In each removable wing of a 36.5 kg aircraft, this member carries the bending from the root out to at least 1,050 mm. A 22 mm square joiner slides 300 mm into it from the root and must stop there, and a 14 mm square outer spar is bonded along its rear face over the last 145 mm. At 2 g the bending moment is about 180 N m at the joiner's end, where the wing takes over alone. The wing is 33 mm thick at the root and 31 mm at the outer end, over skins of 1 mm; 100 spars are needed a year.

The joiner sets the bore and the wing's thickness sets the outside. Drawn square tube of 25 × 1.3 mm answers both: its 22.4 mm bore gives the joiner 0.2 mm on each side, and it fits between the skins. A square section also keeps the joiner from turning, and gives the outer spar a flat face to bond to.

The section modulus is about 890 mm³, so 180 N m gives 202 MPa. That is under half the yield of 7075-T6, and the reason for choosing this alloy.

The tube is sawn to 1,090 mm. Its only hole takes a 3 mm pin that stops the joiner, 302 mm from the root. That is close to the highest stress, so the pin crosses at mid-height, on the neutral axis, where bending stress is nil.

The model, in CadQuery:

```python
"""Main spar. A pin across its neutral axis stops the joiner."""

import cadquery as cq

GLUE = 0.1
WING_Y = 90
SPAR = 25
SPAR_WALL = 1.3
SPAR_L = 1090
SPAR_R = 2
JOINER_L = 780
STOP_D = 3
END_PLAY = 0.5


def length_of(size, radius, y0, y1):
    """A rounded square profile, drawn in x and z, from y0 to y1."""
    return (
        cq.Workplane("XZ", origin=(0, y0, 0))
        .rect(size, size)
        .extrude(-(y1 - y0))
        .edges("|Y")
        .fillet(radius)
    )


def square_tube(size, wall, y0, y1):
    """Seamless drawn tube to ASTM B210."""
    bore = length_of(size - 2 * wall, SPAR_R - wall, y0, y1)
    return length_of(size, SPAR_R, y0, y1).cut(bore)


STOP_Y = JOINER_L / 2 - WING_Y + END_PLAY + STOP_D / 2

stop_hole = (
    cq.Workplane("YZ", origin=(-SPAR / 2, STOP_Y, 0))
    .circle((STOP_D + GLUE) / 2)
    .extrude(SPAR)
)
spar = square_tube(SPAR, SPAR_WALL, 0, SPAR_L).cut(stop_hole)

result = spar
```
